- Shuts the open end of a robot's hollow forearm tube, where the torch hose comes out.
- Datum: tube's axis (x) at its end face, x outward, y toward the side wall, z up; mm.
- Tube inside, as cast: y −49 to 49, z −55 to 50, outer corners well rounded.
- Fixing: two M4 threads in the side wall's face at y 49, at x 34, z ±18. The wall runs on outward from the tube.
- Hose: 20 across, through (y −8, z 15). It twists and slides a little.
- A 6 mm flame-retardant foam sheet, stuck on the plate's inner face, closes the gap to the casting.
- It must come off easily: a long screwdriver goes in here.
- Spatter and dust outside. One per robot, 1,000 a year.

Both screws sit in a wall square to the opening, so the plate needs an angle. It is laser-cut from DC01, bent once and powder coated. Steel stands up to spatter in front of the foam, so beside the flange the face runs on to y 47.5, 1.5 mm short of the wall. A plain step at y 43 would stop 6 mm short, and leave two strips of foam bare, some 20 and 25 mm long. A 2 mm wide relief slot, down to y 43, at each end of the bend lets the flange fold without tearing the face; only in these two slots does foam still show over the full 6 mm.

The face fills the tube's end with 1 to 2 mm to spare along its three free sides, since the casting is rough and the foam does the sealing. Its two outer corners have a 23 mm radius to follow the tube. The flange is 56 mm wide and runs 44 mm out along the wall to the screws, so two screws from the open side free the plate. The upper one sits behind the hose, with some 45 mm between hose and flange, so it takes an angled key. The freed plate slides out along the hose, and leaves it only when the hose is unplugged and drawn out.

The hose must not rub on a sheet edge. The hole is therefore 30 mm, for a stock rubber grommet with a 24 mm bore, and the 2 mm sheet is the panel thickness that this grommet grips.

CAD program (CadQuery, mm):

```python
"""Mouth plate, in its place on the forearm: y and z are the brief's, but the tube's end face lies at x = 402."""

import math
import cadquery as cq

CLEAR = {3: 3.4, 4: 4.5, 5: 5.5, 6: 6.6, 8: 9, 10: 11, 16: 18}  # ISO 273 clearance holes
MOUTH_X, PRONG_IN = 402, 49  # the tube's end face; the inner face of the side wall
HOSE_AT = (-8, 15)
MOUTH_PLATE_T = 2
GROMMET_HOLE = 30
MOUTH_TAPS = [(436, z) for z in (18, -18)]

BEND_R = MOUTH_PLATE_T  # inner radius of the bend
OUTER_R = BEND_R + MOUTH_PLATE_T
BACK_X = MOUTH_X - MOUTH_PLATE_T
BEND_X, BEND_Y = BACK_X + OUTER_R, PRONG_IN - OUTER_R  # the bend's axis
FLANGE_END = BACK_X + 44

# the plate, open at its edge for the bend
plate = (
    cq.Workplane("YZ", origin=(BACK_X, 0, 0))
    .center(-0.25, -2.5)
    .rect(95.5, 102)
    .extrude(MOUTH_PLATE_T)
    .cut(cq.Workplane("XY").box(10, 10, 60).translate((MOUTH_X, BEND_Y + 5, 0)))
)
plate = plate.edges("|X and <Y").fillet(23)
plate = plate.edges("|X and >Y").filter(lambda e: abs(e.Center().z) > 40).fillet(3)
plate = plate.edges("|X and >Y").filter(lambda e: abs(e.Center().z) < 30.5).fillet(1)

# with a relief slot at each end of the bend
slots = (
    cq.Workplane("YZ", origin=(BACK_X, 0, 0))
    .pushPoints([(45, 29), (45, -29)])
    .slot2D(4, 2)
    .extrude(MOUTH_PLATE_T)
)
grommet_hole = (
    cq.Workplane("YZ", origin=(BACK_X, 0, 0))
    .center(*HOSE_AT)
    .circle(GROMMET_HOLE / 2)
    .extrude(MOUTH_PLATE_T)
)
plate = plate.cut(slots).cut(grommet_hole)

# the bend and its flange
c = math.sqrt(0.5)
flange = (
    cq.Workplane("XY")
    .moveTo(BACK_X, BEND_Y)
    .threePointArc((BEND_X - OUTER_R * c, BEND_Y + OUTER_R * c), (BEND_X, PRONG_IN))
    .lineTo(FLANGE_END, PRONG_IN)
    .lineTo(FLANGE_END, PRONG_IN - MOUTH_PLATE_T)
    .lineTo(BEND_X, PRONG_IN - MOUTH_PLATE_T)
    .threePointArc((BEND_X - BEND_R * c, BEND_Y + BEND_R * c), (MOUTH_X, BEND_Y))
    .close()
    .extrude(28, both=True)
    .edges("|Y and >X")
    .fillet(5)
)
screw_holes = (
    cq.Workplane("XZ", origin=(0, PRONG_IN, 0))
    .pushPoints(MOUTH_TAPS)
    .circle(CLEAR[4] / 2)
    .extrude(MOUTH_PLATE_T)
)

result = plate.union(flange.cut(screw_holes))
```
